A helper walks under an indoor blimp and holds the lower end of its tether, letting cord out or taking it in by hand. This piece is the handle: it stores up to 5 m of spare 2 mm cord, gives the cord's end a fixed place, and takes a pull of 10 N. It stays on the ground, so its mass hardly matters, and four are needed a year.

A flat card with a notch at each end stores cord with no moving parts, and 4 mm plywood is stiff and pleasant to hold. The laser cuts the whole outline, so nothing follows but a light sanding.

The blank is 110 × 56 mm, a size that fits a hand. Each end has a half-round notch of 18 mm radius. Between the notch floors 74 mm is left, so one turn takes about 2 × (74 + 4) = 156 mm of cord, and 5 m needs 32 turns. Their section is about 32 × 2 × 2 = 128 mm², which fills the half-round notch to about 7 mm of its 18 mm depth.

The horns beside each notch are 10 mm wide before rounding. The outer corners are rounded to 6 mm, so the cord slips over them and they do not dig into the palm.

A 5 mm eye, 10 mm from one long edge, takes the cord's end with a knot.

The part in build123d (millimetres):

```python
"""Winder. The handle at a tether's lower end, which takes the spare cord."""

from build123d import *

WINDER_L, WINDER_W, WINDER_NOTCH, WINDER_EYE = 110, 56, 18, 5
DECK_T = 4

with BuildPart() as winder:
    with BuildSketch() as outline:
        Rectangle(WINDER_L, WINDER_W)
        fillet(outline.vertices(), 6)
        with GridLocations(WINDER_L, 0, 2, 1):
            Circle(WINDER_NOTCH, mode=Mode.SUBTRACT)
        with Locations((0, WINDER_W / 2 - 2 * WINDER_EYE)):
            Circle(WINDER_EYE / 2, mode=Mode.SUBTRACT)
    extrude(amount=DECK_T)

result = winder.part
```
